- After grinding, this part rinses a 200 mm wafer while the chuck turns it. The water should land about half-way between centre and rim.
- Datum: the chuck's axis in its grinding position, and the chuck's face.
- It comes down through the grinding chamber's sheet roof, whose top is 210 mm up, at a point 50 mm to the right and 90 mm in front of the axis. The joint there must be tight.
- Above the roof sits a push-in elbow for 8 mm tube. Its mouth is 12 mm above the roof and takes the tube 13 mm deep.
- The wheel, 210 mm in diameter, turns about an axis 100 mm behind the chuck's and comes down to the wafer.
- Wafers travel in from the front, under this part.
- Deionised water at up to 0.4 MPa; slurry outside. 40 a year.

One bent tube can be pipe, bracket and nozzle at once. I take 304 tube of 8 × 1 mm: it fits the push-in elbow without an adapter, and deionised water doesn't attack it.

The tube stands 25 mm above the roof, which fills the elbow's 13 mm socket. On a smooth end the elbow's teeth can slip, as this steel is so hard, while 0.4 MPa pushes the elbow off with 0.4 × π/4 × 8² = 20 N. So a groove 0.3 mm deep is rolled round the tube 11 mm from its upper end, where the teeth sit, 2 mm inside the elbow's mouth. Its shoulder of π × 7.7 × 0.3 = 7 mm² takes the 20 N with about 3 N/mm². Before the first tube is rolled, the 11 mm must be checked against the distance that the elbow's maker gives for steel tube. Below the roof it runs straight down and then turns rearward in one bend of 24 mm radius, three times its diameter. The outlet is 30 mm in front of the chuck's axis and 25 mm above its face. Wafers pass some 20 mm below it, and the lowered wheel stays about 30 mm away.

The last leg falls 25 mm in 60 mm. Along that line the water meets the wafer about 60 mm further back, √(50² + 30²) = 58 mm from the chuck's axis, a little past half-way out. Gravity brings it slightly nearer. The turning wafer then carries the water all round.

The model, in build123d:

```python
"""Nozzle. Origin: where it passes through the chamber's roof."""

from build123d import *

NOZZLE_D = 8
NOZZLE_WALL = 1
NOZZLE_PATH = [(0, 0, 25), (0, 0, -160), (0, 60, -185)]
GROOVE_DOWN, GROOVE_DEPTH, GROOVE_R = 11, 0.3, 1  # from the upper end to its middle; depth; radius of its round floor
CUT = Mode.SUBTRACT


def bent(points, radius, d, bore=0):
    """Rod or tube, bent along a path."""
    with BuildLine() as path:
        FilletPolyline(*points, radius=radius)
    with BuildSketch(Plane(points[0], z_dir=Vector(points[1]) - Vector(points[0]))) as section:
        Circle(d / 2)
        if bore:
            Circle(bore / 2, mode=CUT)
    sweep(section.sketch, path.wire())


with BuildPart() as part:
    bent(NOZZLE_PATH, 3 * NOZZLE_D, NOZZLE_D, NOZZLE_D - 2 * NOZZLE_WALL)
    with Locations((0, 0, NOZZLE_PATH[0][2] - GROOVE_DOWN)):  # rolled, for the elbow's teeth; the bead that this raises in the bore is left out
        Torus(NOZZLE_D / 2 - GROOVE_DEPTH + GROOVE_R, GROOVE_R, mode=CUT)

result = part.part
```
